Under a drone's nose hangs a 6.5 g camera pod that tilts about a cross axis. This part carries it.

Datum: middle of the tilt axis; x left, y up, z forward.

- Chassis: two bosses for 1.7 screws end at y 9.7, at x ±6.5, z -17.6. The sloping floor above is at y 15.8 over the axis and y 12.8 at z -13.6.
- Pod: 36 wide, 9.5 in radius behind the axis, with journals of 6.6 out to x ±19.7. It goes in from the front.
- Separate caps close the bearings at z 0, each with a 1.4 screw at x ±22.2, y 5.4.
- The servo rides in the pod. Its horn must be held still without play: x -22.2 to -20.4, 2.2 thick, reaching back to z -7.4. Peak torque is 20 mN m.
- Leads with their plugs pass back on the left.
- Folded motors limit the width to x ±26.2.
- Cooling air passes to a board behind.
- A finger may push the pod toward its axis with 5 N.

Yearly need: 100,000.

The bracket is a fork with half a bearing in each arm. I mould it in ABS with the parting at the tilt axis, so the half bearings, 6.85 mm across, draw forward without undercuts.

Each cheek is a hollow box 7.6 mm wide with 1 mm walls. A thin back wall joins the two, with four windows for air, and a flange behind it takes the chassis screws. The flange's holes lie square to the draw, so a slide forms them.

In the right cheek, two ribs hold the servo's horn. Their gap narrows with the draft from 2.3 mm at the mouth to 2.2 mm at the horn's tip, which takes out the play. They bear 20 / 7.4 = 2.7 N. The left cheek's back is open for the plugs.

Two fins rise to 0.1 mm under the chassis floor. A knock from below then goes into the floor and doesn't bend the flange.

The model, in CadQuery:

```python
"""Camera bracket, drawn about the tilt axis with y up and z forward.

Constants that end in _Y or _Z, BRACKET_SCREWS and floor_line() count in the aircraft's frame instead, with y aft and z up.
"""

import math
import cadquery as cq

WALL = 1.0
BODY_SCREW = dict(d=1.7, head=3.2, high=1.4, pilot=1.35, clear=2.0, boss=3.6, sink=4.1)
SMALL_SCREW = dict(d=1.4, head=2.7, high=1.15, pilot=1.1, clear=1.7, boss=3.0, sink=3.3)
NOSE_Y = -71.6
NECK_Y = -10
NOSE_FLOOR_Z = 32.3
SHOULDER_FLOOR_Z = 27.9
BRACKET_SCREWS = [(-6.5, -47), (6.5, -47)]
TILT_Y = -64.6
TILT_Z = 15.1
CHEEK_IN = 18.4
CHEEK_OUT = 26
CHEEK_R = 9.7
BRACKET_REAR_Y = -51
CHEEK_SCREW = (22.2, 5.4)
POD_JOURNAL = 6.6


def lean(height, angle):
    return abs(height) * math.tan(math.radians(angle))


def rectangle(x0, x1, y0, y1, z, radius=0):
    wire = cq.Wire.makePolygon([cq.Vector(x0, y0, z), cq.Vector(x1, y0, z), cq.Vector(x1, y1, z), cq.Vector(x0, y1, z)], close=True)
    return wire.fillet2D(radius, wire.Vertices()) if radius else wire


def ruled(*wires):
    return cq.Workplane(obj=cq.Solid.makeLoft(list(wires), True))


def prism(x0, x1, y0, y1, z0, z1, draft=0.6, radius=0):
    """A rectangle raised from z0 to z1, narrowing by its draft on the way."""
    by = lean(z1 - z0, draft)
    return ruled(
        rectangle(x0, x1, y0, y1, z0, radius),
        rectangle(x0 + by, x1 - by, y0 + by, y1 - by, z1, radius and radius - by),
    )


def post(at, d, z0, z1, draft=0.6):
    """A boss, d across at z0, narrowing toward z1."""
    return cq.Workplane(obj=cq.Solid.makeCone(d / 2, d / 2 - lean(z1 - z0, draft), z1 - z0, cq.Vector(at[0], at[1], z0)))


def pilot(at, screw, z0, z1):
    """A thread-forming screw's hole, from its mouth at z0, with a lead-in."""
    r, way = screw["pilot"] / 2, math.copysign(1, z1 - z0)
    return (
        cq.Workplane("XZ", origin=(at[0], at[1], 0))
        .polyline([(0, z0 - way * 0.3), (r + 0.2, z0 - way * 0.3), (r + 0.2, z0), (r, z0 + way * 0.3), (r - lean(z1 - z0, 0.5), z1), (0, z1)])
        .close()
        .revolve(360, (0, 0, 0), (0, 1, 0))
    )


def floor_line():
    return [(-95, NOSE_FLOOR_Z), (NOSE_Y + 1, NOSE_FLOOR_Z), (BRACKET_REAR_Y, SHOULDER_FLOOR_Z), (NECK_Y + 5, SHOULDER_FLOOR_Z)]


def height_on(line, s):
    return next(z0 + (z1 - z0) * (s - s0) / (s1 - s0) for (s0, z0), (s1, z1) in zip(line, line[1:]) if s0 <= s <= s1)


BRACKET_DEEP = BRACKET_REAR_Y - TILT_Y


def wheel(x0, x1, r, edge):
    """Half a disc about the tilt axis with bevelled edges, behind it."""
    whole = (
        cq.Workplane("XY")
        .polyline([(x0, 0), (x0, r - edge), (x0 + edge, r), (x1 - edge, r), (x1, r - edge), (x1, 0)])
        .close()
        .revolve(360, (0, 0, 0), (1, 0, 0))
    )
    return whole.intersect(prism(x0, x1, -r - 1, r + 1, 0, -r - 1, 1))


def cheek_rear(wall=0):
    """The fixed half of the left cheek, or its hollow."""
    r, deep = CHEEK_R - wall, BRACKET_DEEP - wall
    x0, x1 = CHEEK_IN - 2 * (wall == 0) + wall, CHEEK_OUT - wall
    body = wheel(x0, x1, r, 0.9 - wall / 2).union(prism(x0 + 0.02, x1 - 0.02, -1.6 + wall, r - 0.02, 0, -deep, 1, 1.3 - wall))
    return body if wall else body.cut(prism(-CHEEK_IN, CHEEK_IN, -20, 20, 0, -20))


def make_camera_bracket():
    back = (
        cq.Workplane("XY", origin=(-CHEEK_IN - 0.6, -1.35, -BRACKET_DEEP))
        .box(2 * (CHEEK_IN + 0.6), CHEEK_R - 0.3 + 1.35, WALL, centered=False)
    )
    tongue = prism(-10, 10, CHEEK_R - 1.25, CHEEK_R + 0.03, -BRACKET_DEEP + WALL, -BRACKET_DEEP - 6.4)
    under_nose = [(height_on(floor_line(), TILT_Y - z) - TILT_Z - 0.1, z, by) for z, by in ((0, 0), (-BRACKET_DEEP, 0.14))]  # fins lead a knock into the chassis
    fin = ruled(*[rectangle(CHEEK_IN + 0.05 + by, CHEEK_IN + 1.45 - by, CHEEK_R - 0.6, top, z) for top, z, by in under_nose])
    axle = cq.Workplane("YZ", origin=(-CHEEK_IN - 1.5, 0, 0)).circle((POD_JOURNAL + 0.25) / 2).extrude(2 * (CHEEK_IN + 1.5))

    bracket = (
        cheek_rear().mirror("YZ", union=True)
        .union(back)
        .union(tongue)
        .union(fin.mirror("YZ", union=True))
        .cut(cheek_rear(1).mirror("YZ", union=True))
        .cut(axle)
    )

    # Bosses for the caps, the fork that holds the servo's horn, holes for screws and for the leads' plugs
    boss = post(CHEEK_SCREW, SMALL_SCREW["boss"] + 0.2, -BRACKET_DEEP + 0.5, 0)
    bracket = bracket.union(boss.mirror("YZ", union=True))
    bracket = bracket.cut(pilot(CHEEK_SCREW, SMALL_SCREW, 0, -5).mirror("YZ", union=True))
    for y0, y1 in ((1.04, 2.15), (-2.15, -1.04)):
        tine = prism(-CHEEK_OUT + 0.6, -CHEEK_IN - 0.6, y0, y1, -BRACKET_DEEP, -3.6)
        bracket = bracket.union(tine.intersect(cheek_rear(0.5).mirror("YZ")))
    bracket = bracket.cut(prism(CHEEK_IN + 1.3, CHEEK_OUT - 1.3, -0.2, 3.3, -BRACKET_DEEP - 1, -BRACKET_DEEP + 1.5, 0, 0.5))
    screw_holes = (
        cq.Workplane("XZ", origin=(0, CHEEK_R + 1, 0))
        .pushPoints([(x, TILT_Y - y) for x, y in BRACKET_SCREWS])
        .circle(BODY_SCREW["clear"] / 2)
        .extrude(4)
    )
    bracket = bracket.cut(screw_holes)
    for x in (-12.6, -4.2, 4.2, 12.6):  # air to the video board
        bracket = bracket.cut(prism(x - 3.2, x + 3.2, 0.8, 6.6, -BRACKET_DEEP - 1, -BRACKET_DEEP + 1.5, 0, 1))
    return bracket


result = make_camera_bracket()
```
